This panel closes the rear of a toy truck's body and carries its lamps. Origin on the floor midway between the axles, y forward, z up.

- Deck: its rear wall is at y = -129.2. Its lower edge falls from z = 127.3 there to z = 124 at y = -116. Two posts end at z = 122.6, at x = ±63, y = -122, with 2.1 mm pilots for 2.6 x 8 mm thread-forming screws from below. Two ledges, x = ±44.2 to ±73.8, reach back to y = -133.6 at z = 127.3 to 128.6.
- Canopy: a tongue hangs down to z = 108 at y = -131, 67 mm wide at its foot, with sides spreading at 17°.
- Lamps: they sit on a face through y = -146, z = 88 that leans forward 17°. Flange corners, as x and distance up the face: 40/12.2, 52.9/12.2, 60.8/34.6, 43.7/34.6. Their spigots are 1.7 mm smaller all round and 1.2 mm deep.
- Chassis: end wall at y = -112, from z = 96 to 114, x = ±33.
- Rear wheels: 84 mm, centred at y = -103, z = 42, outside x = ±52, rising up to 15 mm.

It gets pushed from behind when a 1 kg truck backs into walls. 30,000 a year.

Lamp openings, canopy recess and outer walls all face along the truck, so I mould the panel in ABS and pull it that way. The outer walls are 1.5 mm and flare toward the front, which gives the draft. The recess opens toward the rear instead. Its sides are 2.0 mm thick and its floor 2.2 mm, and the bead brings the floor to over 3 mm, where the ABS may sink. The floor must therefore be hollowed from the front, behind the bead, to leave 1.5 mm there; the hollow pulls with the rest. Only the two screw holes run across the pull, and pins from below core them.

A push from behind would otherwise bend the panel about its two screws. Two ribs at x = ±20 therefore reach forward to just short of the chassis wall and pass the push on.

The recess for the canopy's tongue has a floor that slopes down toward the rear at 32°, and a raised bead frames the tongue. Notches in the top edge take the deck's ledges with 0.2 mm to spare. Two lugs, 2.6 mm thick, lie under the deck's posts. The cheeks are cut back on a slope from y = -139, z = 90 to y = -116.5, z = 120, to stay off the rising wheels.

CAD program (build123d, mm):

```python
"""Tail panel."""

import functools
import math
from build123d import *

WALL = 1.5
DRAFT = 1.5
GAP = 0.2  # between mouldings that lie side by side
CLEAR_D = 2.9
BOSS_D = 5.4
SIDES = (-1, 1)
TUB_Y = 112
DECK_REAR = -129.2
LEDGE_X, LEDGE_Z = (44.2, 73.8), 127.3
TAIL_FOOT, TAIL_LEAN, TAIL_FLARE = (-146, 88), 17, 5.5
TAIL_SECTION = [(64.6, TAIL_FOOT[1], 3), (77, 125.5, 8), (77, 131.6, 2)]  # at the foot's y
RECESS_FOOT, RECESS_SLANT, RECESS_FLOOR_SLOPE = (33.6, 107.8), 17, 32
BEAD_Y, BEAD_TOP, BEAD_SIDE, BEAD_FLOOR, BEAD_EDGE = -132.9, 132, 1.7, 2.5, 0.7  # round the canopy's tongue
TAIL_SCREWS, TAIL_LUG_Z, TAIL_LUG_T = [(-63, -122), (63, -122)], 122.6, 2.6
TAIL_BRACE_X, TAIL_BRACE_Z = 20, (98, 106)
BEZEL = [(40, 12.2, 2.5), (52.9, 12.2, 3.5), (60.8, 34.6, 3.5), (43.7, 34.6, 3)]  # on the panel's face, from its foot


def tan(degrees):
    return math.tan(math.radians(degrees))


def polar(radius, degrees):
    return radius * math.cos(math.radians(degrees)), radius * math.sin(math.radians(degrees))


def rect(u0, u1, v0, v1, radius=0):
    return [(u0, v0, radius), (u1, v0, radius), (u1, v1, radius), (u0, v1, radius)]


def handed(corners, hand):
    return [(hand * c[0], *c[1:]) for c in corners]


def symmetric(half):
    return half + handed(half, -1)[::-1]


def inset(corners, by):
    """The outline moved inward, by one distance or by one for each side (side k starts at corner k)."""
    count = len(corners)
    by = by if isinstance(by, list) else [by] * count
    points = [Vector(c[0], c[1]) for c in corners]
    turn = math.copysign(1, sum(points[k - 1].cross(points[k]).Z for k in range(count)))
    ways = [(points[(k + 1) % count] - points[k]).normalized() for k in range(count)]
    moved = []
    for k, corner in enumerate(corners):
        bend = turn * ways[k - 1].cross(ways[k]).Z
        point = points[k] + (ways[k] * by[k - 1] - ways[k - 1] * by[k]) / bend
        radius = corner[2] if len(corner) > 2 else 0
        moved.append((point.X, point.Y, radius and max(radius - math.copysign(1, bend) * min(by[k - 1], by[k], key=abs), 0.3)))
    return moved


def sketch(corners, plane=Plane.XY):
    """A closed outline through corners (u, v) or (u, v, radius)."""
    points, stops = [Vector(c[0], c[1]) for c in corners], []
    for k, (corner, point) in enumerate(zip(corners, points)):
        if len(corner) > 2 and corner[2]:
            back, on = (points[k - 1] - point).normalized(), (points[(k + 1) % len(points)] - point).normalized()
            half = math.radians(back.get_angle(on)) / 2
            leg, sag = corner[2] / math.tan(half), corner[2] / math.sin(half) - corner[2]
            stops.append((point + back * leg, point + (back + on).normalized() * sag, point + on * leg))
        else:
            stops.append((point,))
    edges = []
    for stop, following in zip(stops, stops[1:] + stops[:1]):
        edges += [Edge.make_three_point_arc(*stop)] if len(stop) == 3 else []
        edges.append(Edge.make_line(stop[-1], following[0]))
    return Face(Wire(edges)).moved(plane.location)


def prism(corners, start, end, plane=Plane.XY, mode=Mode.ADD):
    extrude(sketch(corners, plane.offset(start)), end - start, dir=plane.z_dir, mode=mode)


def stack(levels, plane=Plane.XY, mode=Mode.ADD):
    """A ruled loft through (level, outline) pairs."""
    loft([sketch(corners, plane.offset(level)) for level, corners in levels], ruled=True, mode=mode)


def pad(corners, start, end, draft=DRAFT, plane=Plane.XY, mode=Mode.ADD, true_at=None):
    """A drafted extrusion that narrows from start to end; the outline holds at true_at, or at start."""
    slope, true_at = math.copysign(1, end - start) * tan(draft), start if true_at is None else true_at
    stack([(level, inset(corners, (level - true_at) * slope)) for level in (start, end)], plane, mode)


def turned(profile, plane=Plane.XY, mode=Mode.ADD):
    """A profile of (radius, z) revolved about the plane's z."""
    section = Plane(plane.origin, plane.x_dir, -plane.y_dir)
    revolve(sketch(profile, section), Axis(plane.origin, plane.z_dir), mode=mode)


def upright(x, y, z=0):
    return Plane((x, y, z))


def post(plane, tip, root, diameter=BOSS_D, draft=0.75, mode=Mode.ADD):
    """A round boss, or the core of a well, which has its diameter at the tip and grows toward the root."""
    turned([(0, tip), (diameter / 2, tip), (diameter / 2 + abs(root - tip) * tan(draft), root), (0, root)], plane, mode)


def bore(plane, start, end, diameter=CLEAR_D):
    post(plane, start, end, diameter, 0, Mode.SUBTRACT)


def shell_of(body, *args):
    """The wall between a skin and the same skin set in by one wall."""
    add(body(0, *args))
    add(body(WALL, *args), mode=Mode.SUBTRACT)


TAIL_FACE = Plane((0, *TAIL_FOOT), (1, 0, 0), (0, *polar(1, 180 - TAIL_LEAN)))


def recess_outline(grow):
    """The U of the tail panel's recess, at its back."""
    return inset(symmetric([(*RECESS_FOOT, 3), (RECESS_FOOT[0] + 35 * tan(RECESS_SLANT), RECESS_FOOT[1] + 35)]), -grow)


@functools.cache
def tail_body(t):
    with BuildPart() as tail:
        section = symmetric(TAIL_SECTION)
        flare = [tan(TAIL_FLARE)] * 2 + [tan(0.5)] + [tan(TAIL_FLARE)] * 2 + [tan(DRAFT)]
        stack([(-y, inset(section, [t - (y - TAIL_FOOT[0]) * k for k in flare])) for y in (-150, -100 + t)], Plane.XZ)
        split(bisect_by=TAIL_FACE.offset(-t), keep=Keep.BOTTOM)
        back = recess_outline(t * 1.1)
        mouth = inset(back, [-22 * tan(a) for a in (RECESS_SLANT, 0, RECESS_SLANT, RECESS_FLOOR_SLOPE)])
        stack([(-DECK_REAR + 0.1 - t, back), (-DECK_REAR + 22 - t, mouth)], Plane.XZ, Mode.SUBTRACT)
        if not t:
            fillet(tail.faces().filter_by(TAIL_FACE).sort_by(SortBy.AREA)[-1].edges(), 1)
    return tail.part


TAIL_BOUNDS = [(-190, 50), (-139, 50), (-139, 90), (-116.5, 120), (-116.5, 123.9), (DECK_REAR - GAP, LEDGE_Z - 0.1), (DECK_REAR - GAP, 170),
               (-190, 170)]

with BuildPart() as braces:  # pass a push from behind on to the tub
    for side in SIDES:
        x, tip = side * TAIL_BRACE_X, TUB_Y + 0.4
        pad(rect(x - 0.55, x + 0.55, *TAIL_BRACE_Z), 146, tip, 0.6, Plane.XZ, true_at=tip)
    add(tail_body(WALL / 2), mode=Mode.INTERSECT)
with BuildPart() as bead:
    pad(inset(recess_outline(0), [-BEAD_SIDE, 0, -BEAD_SIDE, -BEAD_FLOOR]), -DECK_REAR, -BEAD_Y, plane=Plane.XZ)
    pad(inset(recess_outline(0.05), [0, -1, 0, 0]), -DECK_REAR, -BEAD_Y, -DRAFT, Plane.XZ, Mode.SUBTRACT)
    pad(rect(-50, 50, 100, BEAD_TOP), -DECK_REAR, -BEAD_Y, plane=Plane.XZ, mode=Mode.INTERSECT)
    fillet(bead.faces().sort_by(Axis.Y)[0].edges(), BEAD_EDGE)
with BuildPart() as tail:
    shell_of(tail_body)
    add(bead.part)
    prism(TAIL_BOUNDS, -100, 100, Plane.YZ, Mode.INTERSECT)
    add(braces.part)
    for side in SIDES:
        prism(handed(rect(LEDGE_X[0] - GAP, LEDGE_X[1] + GAP, LEDGE_Z - GAP, 135), side), 125, 140, Plane.XZ, Mode.SUBTRACT)
        extrude(sketch(handed(inset(BEZEL, 1.55), side), TAIL_FACE), 3, dir=(0, 1, 0), both=True, mode=Mode.SUBTRACT)
    for x, y in TAIL_SCREWS:
        lug = handed(rect(abs(x) - 4, abs(x) + 8, TAIL_LUG_Z - TAIL_LUG_T, TAIL_LUG_Z), math.copysign(1, x))
        pad(lug, 135, -y - 4.5, 0.5, Plane.XZ, true_at=-y + BOSS_D / 2)
        bore(upright(x, y), TAIL_LUG_Z - 4, TAIL_LUG_Z + 1)

result = tail.part
```
